This is the right-hand wall of a machine's base cabinet, 710 mm deep and 600 mm wide outside. Front and back each have a central opening 350 mm wide; your part closes the cabinet from the opening's edge round to the other opening's edge.

Measure from the lower front outside corner. A tray lies on top: its flat underside is at 845 mm, and its outside bend has a radius of 6 mm. Two bed bearers are welded to the inside at 123 and 490 mm from the front, with their tops at 845; each end brings up to 2 kN. Accessory screws M6 pass the side at 220 and 380 mm, at heights 771 and 801. Rear-cover screws M6 pass the back 110 mm in from the side, at 63, 288 and 513 high. A 22 mm plug goes in the front, 62 mm in and 739 high. Coolant splashes it. 150 a year.

One sheet can form the side and both corners, so I make a channel: a 710 mm web with a 125 mm return at front and back. The returns reach the openings' edges and stiffen the wall against buckling, with no corner seams to weld.

It is 3 mm S235, laser-cut with all its holes, then bent twice and painted after welding. Strength is no issue: two bearer ends bring 4 kN onto 710 × 3 mm of web, about 2 MPa. The thickness serves for welding on the bearers and for stiffness.

The wall stands 845.8 mm high. The tray's bend curves up by 0.8 mm at the wall's inner edge, 3 mm in from the side, so the wall meets the bend there and is welded along it. Screw holes are 7 mm for M6, which leaves a little play for welded neighbours. The plug hole is 22 mm.

The part in FreeCAD (millimetres):

```python
"""Cabinet right.

The lower front outside corner lies at (-390, -300, 177); x runs to the back, y in from the side and z up."""

import FreeCAD as App
import Part
from FreeCAD import Vector

CASTOR_TOP = 160
PAD = (120, 100, 12)
RAIL_T = 5
RAIL_Z = CASTOR_TOP + PAD[2]
FRONT, BACK, SIDE = -390, 320, 300
PLATE = 3
BASE_Z = RAIL_Z + RAIL_T
TRAY_Z = 1022
WALL_TOP = TRAY_Z + 0.8  # where the walls meet the tray's bends
OPENING = 175
FRONT_PLUG = (-238, 916)
TRACK_HOLES = [(x, z) for x in (-170, -10) for z in (948, 978)]  # for the accessory screws
COVER_SCREW_Y = 190
COVER_SCREW_Z = (240, 465, 690)
COVER_SCREWS = [(side * COVER_SCREW_Y, z) for side in (-1, 1) for z in COVER_SCREW_Z]
PX = Vector(1, 0, 0)
PY = Vector(0, 1, 0)
NX = Vector(-1, 0, 0)


def drill(shape, points, way, d, depth):
    return shape.cut([Part.makeCylinder(d / 2, depth, Vector(*p), way) for p in points])


def rounded_block(x0, x1, y0, y1, r):
    """A block as high as the wall, with its two upright edges at y0 rounded."""
    block = Part.makeBox(x1 - x0, y1 - y0, WALL_TOP - BASE_Z, Vector(x0, y0, BASE_Z))
    edges = [e for e in block.Edges if e.BoundBox.ZLength > 1 and abs(e.CenterOfMass.y - y0) < 0.01]
    return block.makeFillet(r, edges)


def make_cabinet_side():
    outer = rounded_block(FRONT, BACK, -SIDE, -OPENING, 2 * PLATE)
    # the inside runs on past the opening
    inner = rounded_block(FRONT + PLATE, BACK - PLATE, -SIDE + PLATE, -OPENING + 10, PLATE)
    side = outer.cut(inner)
    side = drill(side, [(x, -SIDE, z) for x, z in TRACK_HOLES], PY, 7, PLATE)
    return drill(side, [(BACK, y, z) for y, z in COVER_SCREWS if y < 0], NX, 7, PLATE)


side = make_cabinet_side()
side = drill(side, [(FRONT, *FRONT_PLUG)], PX, 22, PLATE)

result = side
Part.show(result)
```
